Five extension springs make a robot hand's digits yield, and this part guides their sliding pulley carriers and anchors their fixed ends. From its lower front edge, the carriers run at x = 0, ±14 and ±28 mm on feet 11 mm wide that narrow to 7.4 mm, with their undersides 2.7 mm back; they rest with their upper ends 24.6 mm up and slide 6 mm down. The springs, 7 mm thick, lie 11.2 mm back and hook on M3 screws 42.4 mm up. Brackets 83 mm apart hold it by M3 screws at 4.5 mm back, 5.9 mm up and at 6.5 mm back, 40.4 mm up, and a comb supports the lower edge: it is solid over its front 5 mm, and has tendon slots 1.6 mm wide behind that. Each spring pulls 70 N for long periods and 78 N at its stop, in a dry room; five a year.

The springs pull the anchor wall toward the lower edge, well behind any thin floor, so a plain tray would curl. I stand a rib 4 mm wide and 8 mm high between each two springs, from the anchor wall right down to the comb. One rib with its 14 mm of floor has a section of 67 mm² and about 650 mm⁴. The spring pulls 7.4 mm from its centroid: 70 × 7.4 × 6.7 / 650 + 70 / 67 = 6.4 MPa. PLA stands about 11 MPa for good.

The floor is 2.5 mm thick. Over the lower 27.6 mm it is built up to 6.4 mm, with five dovetail grooves that hold the carriers down with 0.2 mm of play. The grooves end where the carriers must rest. The anchor wall is 5.9 mm thick, with a pilot hole for each hook screw. Solid blocks at both ends take heat-set M3 inserts. It prints flat on its floor, with all grooves and ribs facing up.

CAD program (CadQuery, mm):

```python
"""Spring deck. Guides the five floating pulleys and anchors their springs.
x runs across, y toward the back and z up; the lower front edge lies at y = 22, z = 8.6."""

import cadquery as cq

PILOT_3 = 2.5
INSERT_3 = (4, 4)
PRESS = 0.04
ARM_IN = 41.5
ARM_Y = (22, 33)
END_BLOCK = 34.8
DECK_SCREWS = [(26.5, 14.5), (28.5, 49)]  # y, z
CHANNELS = {"little": -28, "thumb": -14, "ring": 0, "middle": 14, "index": 28}
DECK_Z, DECK_FLOOR, CARRIER_Y, CARRIER_W, CARRIER_Z = (8.6, 54), 24.5, (24.7, 29), 11, (14.6, 33.2)
HOOK_Z = (30.2, 51)
SPRING_Y = 33.2
HOOK_SEAT = SPRING_Y - 0.7
DECK_RIB = 4  # between each two springs a rib takes their pull from the hooks' wall to the comb at the lower edge
HOOK_WALL = 2.9


def block(x, y, z):
    """A box between two values on each axis."""
    return (
        cq.Workplane("XY")
        .box(abs(x[1] - x[0]), abs(y[1] - y[0]), abs(z[1] - z[0]))
        .translate((sum(x) / 2, sum(y) / 2, sum(z) / 2))
    )


def dovetail(play, high=CARRIER_Y[1]):
    """Section of a spring carrier in (x, y)."""
    half, low = CARRIER_W / 2 + play, CARRIER_Y[0]
    return [(-half, low - play), (half, low - play), (half, low + 1.2), (half - 1.8, low + 3), (half - 1.8, high + play),
            (1.8 - half, high + play), (1.8 - half, low + 3), (-half, low + 1.2)]


channels = list(CHANNELS.values())
comb_y, comb_top = CARRIER_Y[1] - 0.6, CARRIER_Z[1] + 3
wall_z = HOOK_Z[1] - HOOK_WALL

deck = (
    cq.Workplane("YZ")
    .polyline([
        (ARM_Y[0], DECK_Z[0]), (comb_y, DECK_Z[0]), (comb_y, comb_top), (DECK_FLOOR, comb_top),
        (DECK_FLOOR, wall_z), (HOOK_SEAT, wall_z), (HOOK_SEAT, DECK_Z[1]), (ARM_Y[0], DECK_Z[1]),
    ])
    .close()
    .extrude(ARM_IN, both=True)
)

for left, right in zip(channels, channels[1:]):
    deck = deck.union(
        block(((left + right - DECK_RIB) / 2, (left + right + DECK_RIB) / 2), (DECK_FLOOR, HOOK_SEAT), DECK_Z)
    )

for side in (-1, 1):
    inserts = (
        cq.Workplane("YZ", origin=(side * ARM_IN, 0, 0))
        .pushPoints(DECK_SCREWS)
        .circle((INSERT_3[0] - PRESS) / 2)
        .extrude(-side * 5.7)
    )
    deck = deck.union(block((side * END_BLOCK, side * ARM_IN), ARM_Y, DECK_Z)).cut(inserts)

channel = (
    cq.Workplane("XY", origin=(0, 0, DECK_Z[0]))
    .polyline(dovetail(0.2))
    .close()
    .extrude(CARRIER_Z[1] - DECK_Z[0])
)
for x in channels:
    deck = deck.cut(channel.translate((x, 0, 0)))

hooks = (
    cq.Workplane("XZ", origin=(0, HOOK_SEAT, 0))
    .pushPoints([(x, HOOK_Z[1]) for x in channels])
    .circle(PILOT_3 / 2)
    .extrude(7.5)
)
result = deck.cut(hooks)
```
